- Job: carries one end of a lift-out chip tray inside a saw's coolant sump, and stops the tray when it is pushed back.
- Datum: the tray's rear edge when home, with y towards the front wall, and the tray's underside as z = 0.
- Tray: flat bottom, its edges bent to an outside radius of 3 mm, 175 mm deep in y, sides 70 mm high. To lift it out, the operator first draws it 13 mm forward.
- Side wall: a vertical steel plate along y, to which the ledge is fixed. The tray's end stands 1 to 17 mm from it.
- Front wall: at y = 192 mm.
- The tray should stop within 3 mm of home.
- Load: half of a 10 kg tray of wet chips, set down by hand.
- Constantly wet with coolant.
- 800 a year.

The ledge needs a flat to slide on and a stop behind it, and one bent strip gives both. I laser cut it from 5 mm S235 and bend it once, with an inside radius of 5 mm. It is welded to the side wall, under the flat and behind the upturned end, because a bead on top would foul a tray that stands 1 mm off the wall. It is painted with the wall.

The flat is 40 mm wide. With the tray 17 mm off the wall, 23 mm still lies under it. It runs forward to y = 187 mm, so the tray stays carried over nearly its whole depth when drawn out to 188 mm.

The rear end turns up 30 mm. Its face stands 2 mm behind the tray's home position, which keeps the stop within the 3 mm allowed. That is high enough to catch the tray's 70 mm side. The bend's radius begins at y = 3 mm, just where the tray's own rounded edge ends, so the tray lies flat at home; pushed on to the face, its rear edge climbs 2 mm. At 50 N the 5 mm plate is far stronger than it needs to be, but it welds easily to a plate wall.

The part in CadQuery (millimetres):

```python
"""Tray ledge. Here y counts from the outside of the base's rear wall: the tray's rear edge, when home, is at y = 303."""

import cadquery as cq

BASE_D = 500
WALL = 5
INNER_Y = BASE_D - WALL
WELL_Y = 312
LEDGE_W = 40
TRAY_LAP = 9


def make_tray_ledge():  # the tray is pushed back against its upturned end
    stop, front = WELL_Y - TRAY_LAP - 2, INNER_Y - 5
    return (
        cq.Workplane("YZ")
        .polyline([(front, 0), (stop, 0), (stop, 30), (stop - WALL, 30), (stop - WALL, -WALL), (front, -WALL)])
        .close()
        .extrude(LEDGE_W)
        .edges(cq.selectors.NearestToPointSelector((LEDGE_W / 2, stop, 0)))
        .fillet(WALL)
        .edges(cq.selectors.NearestToPointSelector((LEDGE_W / 2, stop - WALL, -WALL)))
        .fillet(2 * WALL)
    )


result = make_tray_ledge()
```
